This part hangs a belt motor beside the reducer that rolls a robot's forearm. Datum: reducer axis and the reducer's rear flange face, seen from behind; mm.

- Reducer: boss 84 across, standing 8 proud; twelve M5 on a 126 circle, first at 15°. The screws go on through the reducer into the arm
- Motor: axis at (0, 109.1), on the reducer's side of the part, shaft pointing to the rear; pilot 50, four M4 on a 70 circle at 45°; 1.8 kg, 128 long
- Belt tension needs 3 of motor travel along y
- Belt cover on the rear face: rim 4.5 wide, following radius 70 round the reducer and 45 round the motor; four M4 at (±31, −53.7) and (±43, 92)
- Belt pull about 80 N
- 400 a year

Everything here lies in one plane, so I mill it from 6061-T6 plate. The outline is two circles, 70 and 45 mm in radius, with their tangents, and so backs the cover's rim all round, though beside the sunk screw heads only on the outer 2 mm of its width.

An 84 mm bore centres the part on the reducer's boss. Its 0.5 mm lead-in chamfer is on the front edge, where the boss enters; on the rear edge it would leave the boss a sharp corner to catch on. The plate is 10 mm thick. The twelve M5 heads are 5 mm high and eight of them lie partly under the cover's rim, so all are sunk 5.5 mm, which leaves 4.5 mm of plate under them.

The motor has to slide, so its pilot and screws sit in slots with 3 mm of travel along the line between the axes. The pilot slot is 50.2 mm wide and guides the motor straight as the belt is tensioned. The screw slots are 4.5 mm wide, and washers have to bridge them. The cover's M4 threads go right through.

CAD program (FreeCAD, mm):

```python
"""Motor plate."""

import math

import FreeCAD as App
import Part
from FreeCAD import Vector

LEAD = 0.5  # lead-in chamfer
CLEAR = {3: 3.4, 4: 4.5, 5: 5.5, 6: 6.6, 8: 9, 10: 11}
SINK = {3: 6, 4: 8, 5: 10, 6: 11, 8: 15, 10: 18}


def polar(r, angle, centre=(0, 0)):
    return centre[0] + r * math.cos(math.radians(angle)), centre[1] + r * math.sin(math.radians(angle))


def circle_of(pcd, count, first=0, centre=(0, 0)):
    return [polar(pcd / 2, first + 360 * k / count, centre) for k in range(count)]


def slot(centre, width, travel, angle):
    return [(*polar(way * travel / 2, angle, centre), width / 2) for way in (-1, 1)]


def band(outline):
    """The face inside an outline: arcs and their tangents."""
    pairs = list(zip(outline, outline[1:] + outline[:1]))
    leave = [math.degrees(math.atan2(b[1] - a[1], b[0] - a[0]) - math.acos((a[2] - b[2]) / math.dist(a[:2], b[:2]))) for a, b in pairs]
    edges = []
    for k, (a, b) in enumerate(pairs):
        sweep = (leave[k] - leave[k - 1]) % 360
        start, middle, end = (Vector(*polar(a[2], leave[k - 1] + sweep * f, a), 0) for f in (0, 0.5, 1))
        edges.append(Part.Arc(start, middle, end).toShape())
        edges.append(Part.LineSegment(end, Vector(*polar(b[2], leave[k], b), 0)).toShape())
    return Part.Face(Part.Wire(edges))


def drilled(at, d, bottom, top):
    return [Part.makeCylinder(d / 2, top - bottom, Vector(x, y, bottom)) for x, y in at]


WRIST_MOTOR = {"pilot": 50, "pcd": 70}  # a shorter motor with the same flange; only its pilot and screws are used here


def motor_holes(m, centre=(0, 0)):
    return circle_of(m["pcd"], 4, 45, centre)


BELT_PITCH = 5
A4_BELT = {"length": 425, "small": 32, "large": 50}
TENSION = 3  # travel of a motor in its slots


def span(belt):
    free = belt["length"] - (belt["small"] + belt["large"]) * BELT_PITCH / 2
    return round((free + math.sqrt(free ** 2 - 2 * ((belt["large"] - belt["small"]) * BELT_PITCH / math.pi) ** 2)) / 4, 1)


def motor_slots(centre, angle, wall):
    """Slots for a belt motor's pilot and screws, through a wall that stands on z = 0."""
    outlines = [slot(centre, WRIST_MOTOR["pilot"] + 0.2, TENSION, angle),
                *(slot(p, CLEAR[4], TENSION, angle) for p in motor_holes(WRIST_MOTOR, centre))]
    return [band(outline).translated(Vector(0, 0, -1)).extrude(Vector(0, 0, wall + 2)) for outline in outlines]


A4_BACK_D = 84  # the reducer's boss, which enters from the front
A4_CASE_HOLES = circle_of(126, 12, 15)
A4_MOTOR = (0, span(A4_BELT))  # seen from the rear
A4_PLATE = 10
A4_PLATE_SINK = 5.5
A4_OUTLINE = [(0, 0, 70), (*A4_MOTOR, 45)]
A4_COVER_SCREWS = [polar(62, -60), polar(62, -120), (-43, 92), (43, 92)]

plate = band(A4_OUTLINE).extrude(Vector(0, 0, A4_PLATE))

# the boss's bore, with its lead-in at the front
plate = plate.cut(Part.makeCylinder(A4_BACK_D / 2, A4_PLATE + 2, Vector(0, 0, -1)))
plate = plate.cut(Part.makeCone(A4_BACK_D / 2 + LEAD + 0.1, A4_BACK_D / 2, LEAD + 0.1, Vector(0, 0, -0.1)))

# counterbored case screws
plate = plate.cut(drilled(A4_CASE_HOLES, SINK[5], A4_PLATE - A4_PLATE_SINK, A4_PLATE + 1))
plate = plate.cut(drilled(A4_CASE_HOLES, CLEAR[5], -1, A4_PLATE + 1))

plate = plate.cut(motor_slots(A4_MOTOR, 90, A4_PLATE))

# M4 threads for the cover, at their full diameter
plate = plate.cut(drilled(A4_COVER_SCREWS, 4, -1, A4_PLATE + 1))

result = plate
Part.show(result)
```
